Each driven wheel of a 75 kg robot needs a block that carries its reducer and slides vertically by ±8 mm. We build 800 a year, for left and right wheels.

Datum: the axle, in the plane of two fixed 12 mm posts at x = ±125. The posts run from z = −67 (floor plate) to +90. Use ball bushes 21 × 30 mm long, rated 410 N. The reducer's 82 mm body passes through the block; its flange seats 15 mm outboard, on six M5 screws on a 93 mm circle.

Two springs at x = ±85, each 86 mm long with its seats, press down from z = +90 with 88 N; the seats have 7.6 mm pilots, 4 mm long. Two buffers with M6 studs, 20 mm high, cushion the floor stop at x = ±85. A fixed buffer, 20 mm across, ends at z = +70 over x = 0, its centre 7 mm inboard of the posts' plane.

A side frame lies 21 mm inboard and the wheel's edge 19 mm outboard. The tyre, centred 44 mm outboard and 100 mm down, carries 240 N and drives with 140 N.

Two bushes on each post, one from each end of a 90 mm tower, sit 60 mm apart between centres. Driving loads each with 140 × 106 / 120 + 35 = 159 N, and the wheel's offset with 240 × 44 / 120 + 140 × 44 / 500 = 100 N at right angles to that. Together they make 188 N, against 410 N.

The block is 30 mm thick, which leaves 4.5 mm of wall beside a 21 mm bush and puts the reducer's flange at 15 mm. Both faces are alike, so one piece serves left and right.

The spring ledges lie at z = +4, since 86 mm of spring and seats hang from +90. The underside at −39 and the top at +62 leave 8 mm to each buffer.

I mill it from 6061 plate: stiff, light on the sprung wheel, and free of tooling. Both bush seats are reamed in one set-up, because bushes out of line would bind on the posts. It is anodised black.

CAD program (build123d, mm):

```python
"""Drive carrier. Alike on both faces, so that one carrier fits both sides.

Drawn about the axle with y up, which is the brief's z, and z along the axle.
Constants that end in _Z, _TOP or _LOW are heights above the ground, where the axle is at 100.
"""

import math
from build123d import *

AXLE_Z = 100
FLOOR_Z = 30
FLOOR_T = 3
FLOOR_TOP = FLOOR_Z + FLOOR_T
FRAME_TOP = 190
REDUCER_D = 82
REDUCER_CIRCLE = 93
CARRIER_T = 30
CARRIER_BOSS = 56
LEDGE_Z = 104
TOWER_Z = 151
TOWER_W = 34
TRAVEL = 8
GUIDE_X = 125
BUSH_D = 21
SPRING_X = 85
SEAT_PILOT = 8
BUFFER_H = 20
BUFFER_STUD = 18
CARRIER_LOW, CARRIER_TOP = FLOOR_TOP + BUFFER_H + TRAVEL, FRAME_TOP - BUFFER_H - TRAVEL


def sin(angle):
    return math.sin(math.radians(angle))


def cos(angle):
    return math.cos(math.radians(angle))


def rounded(corners):
    """A face through the corners (x, y) or (x, y, radius)."""
    with BuildSketch(mode=Mode.PRIVATE) as sketch:
        points = [c[:2] for c in corners]
        clockwise = sum(a[0] * b[1] - a[1] * b[0] for a, b in zip(points, points[1:] + points[:1])) < 0
        Polygon(*(points[::-1] if clockwise else points), align=None)
        for x, y, radius in [c for c in corners if len(c) > 2 and c[2]]:
            fillet(sketch.vertices().sort_by_distance((x, y, 0))[0], radius)
    return sketch.sketch.face()


def mirrored(corners):
    """The corners of the right-hand half, and their mirror images."""
    return [*corners, *[(-c[0], *c[1:]) for c in corners[::-1] if abs(c[0]) > 1e-6]]


def ring(diameter, count, start=0):
    return [(diameter / 2 * cos(start + 360 * k / count), diameter / 2 * sin(start + 360 * k / count)) for k in range(count)]


def either(size):
    return -size, size


def facing(at, way):
    """A place whose z points this way."""
    return Plane(at, z_dir=way).location


def carrier_outline():
    """The drive carrier from the side, about the axle: a boss, a ledge for a spring on each side of it, and two towers."""
    low, ledge, tower, top = [z - AXLE_Z for z in (CARRIER_LOW, LEDGE_Z, TOWER_Z, CARRIER_TOP)]
    near, far = GUIDE_X - TOWER_W / 2, GUIDE_X + TOWER_W / 2
    return rounded(mirrored([(24, -CARRIER_BOSS, 40), (64, low, 40), (far, low, 4), (far, tower, 4), (near, tower, 4), (near, ledge, 9), (CARRIER_BOSS, ledge, 9), (CARRIER_BOSS, 28, 30), (26, top, 20)]))


with BuildPart() as carrier:
    with BuildSketch():
        add(carrier_outline())
        Circle(REDUCER_D / 2, mode=Mode.SUBTRACT)
    extrude(amount=CARRIER_T / 2, both=True)
    with Locations(*[facing((x, 0, 0), (0, 1, 0)) for x in either(GUIDE_X)]):
        Hole(BUSH_D / 2)
    chamfer(carrier.edges().filter_by(GeomType.CIRCLE).filter_by(lambda e: e.is_closed), 0.5)
    with Locations(ring(REDUCER_CIRCLE, 6, 30)):
        Hole(5 / 2)
    with Locations(*[facing((x, LEDGE_Z - AXLE_Z, 0), (0, 1, 0)) for x in either(SPRING_X)]):
        Hole(SEAT_PILOT / 2, 5)
    with Locations(*[facing((x, CARRIER_LOW - AXLE_Z, 0), (0, -1, 0)) for x in either(SPRING_X)]):
        Hole(6 / 2, BUFFER_STUD + 2)

result = carrier.part
```
